Blasting grit must stay in a chamber that closes round an 88.9 mm pipe in two halves. Each half carries its own half of the seal, and the tool creeps and swings on the pipe while it works.

- It lies flat on a bulkhead whose bore has a radius of 58 mm, in a room of 82 mm radius.
- A steel retainer with the same 58 mm radius clamps it, by four 3.5 mm screws at radius 66 mm, at 12, 64, 116 and 168° from the seam.
- The halves of the seal must meet at the seam.
- Weld caps 3 mm high pass under it.
- In one place two seals lie on each other, and grit must find no straight way through both.
- Six to a tool, 240 a year, replaced as they wear.

Natural rubber stands up well to grit, and a flat half ring can be laser-cut from 3 mm sheet. A moulded lip would need a tool for a part that wears out.

The bore's radius is 43.5 mm, so the lip presses 0.95 mm past the pipe's surface. A closed lip would have to stretch over a weld. I slit it into flaps instead, with cuts 0.5 mm wide every 15°, out to radius 56. That is 2 mm inside the retainer's edge, so the flaps bend freely and the clamped part stays whole.

The slits start at 11.25°, not symmetrically. A second seal turned over has its slits 7.5° away, in the middle of the first one's flaps, so one shape serves for both layers. The outer radius of 81.5 leaves 0.5 mm to the room's wall.

Ends cut on the seam itself would put the joints of both layers on the same line. The pipe spreads the lip by 0.95 mm, so each of the ring's 22 slits and 2 joints opens by 2π × 0.95 / 24 = 0.25 mm, and at the joints grit would have a straight way through both layers. So the end at 0° runs 1 mm past the seam, and the end at 180° stops 1 mm short of it. The halves still meet, and with one layer turned over the joints lie 2 mm apart. Both halves of a layer must lie the same way up, or one joint gapes by 2 mm.

CAD program (FreeCAD, mm):

```python
"""Grit seal."""

import FreeCAD as App
import Part
from FreeCAD import Vector
from math import cos, radians, sin, sqrt

SEAL_T = 3
SEAL_BORE_R = 43.5
SEAL_R = 81.5
SEAL_STEP = 1  # one end runs past the seam and the other stops short; turned over, a seal covers the joints of the next
SLIT_W, SLIT_R, SLIT_ANGLES = 0.5, 56, [15 * (k + 0.75) for k in range(11)]  # the lip is a row of flaps; turned over, a seal covers the slits of the next
SEAL_SCREW_R, SEAL_SCREW_ANGLES = 66, (12, 64, 116, 168)


def polar(r, angle):
    return r * cos(radians(angle)), r * sin(radians(angle))


def half_ring(r0, r1, t, lift, holes=SEAL_SCREW_ANGLES):
    """A flat half ring with the seal's screw holes. A retainer's ends stop short of the seam by lift; a seal's lip is slit."""
    x0, x1 = sqrt(r0**2 - lift**2), sqrt(r1**2 - lift**2)
    outline = Part.Wire([
        Part.Arc(Vector(x1, lift, 0), Vector(0, r1, 0), Vector(-x1, lift, 0)).toShape(),
        Part.LineSegment(Vector(-x1, lift, 0), Vector(-x0, lift, 0)).toShape(),
        Part.Arc(Vector(-x0, lift, 0), Vector(0, r0, 0), Vector(x0, lift, 0)).toShape(),
        Part.LineSegment(Vector(x0, lift, 0), Vector(x1, lift, 0)).toShape(),
    ])
    part = Part.Face(outline).extrude(Vector(0, 0, t))
    for a in holes:
        part = part.cut(Part.makeCylinder(2, t, Vector(*polar(SEAL_SCREW_R, a), 0)))
    for angle in SLIT_ANGLES if r0 < SLIT_R else ():
        slit = Part.makeBox(SLIT_R, SLIT_W, t, Vector(0, -SLIT_W / 2, 0))
        part = part.cut(slit.rotated(Vector(0, 0, 0), Vector(0, 0, 1), angle))
    return part


def make_grit_seal():
    part = half_ring(SEAL_BORE_R, SEAL_R, SEAL_T, -SEAL_STEP)
    end = Part.makeBox(2 * SEAL_R, 2 * SEAL_STEP, 2 * SEAL_T, Vector(-2 * SEAL_R, -SEAL_STEP, -SEAL_T))
    return part.cut(end).removeSplitter()  # shortens the end at 180 degrees


result = make_grit_seal()
Part.show(result)
```
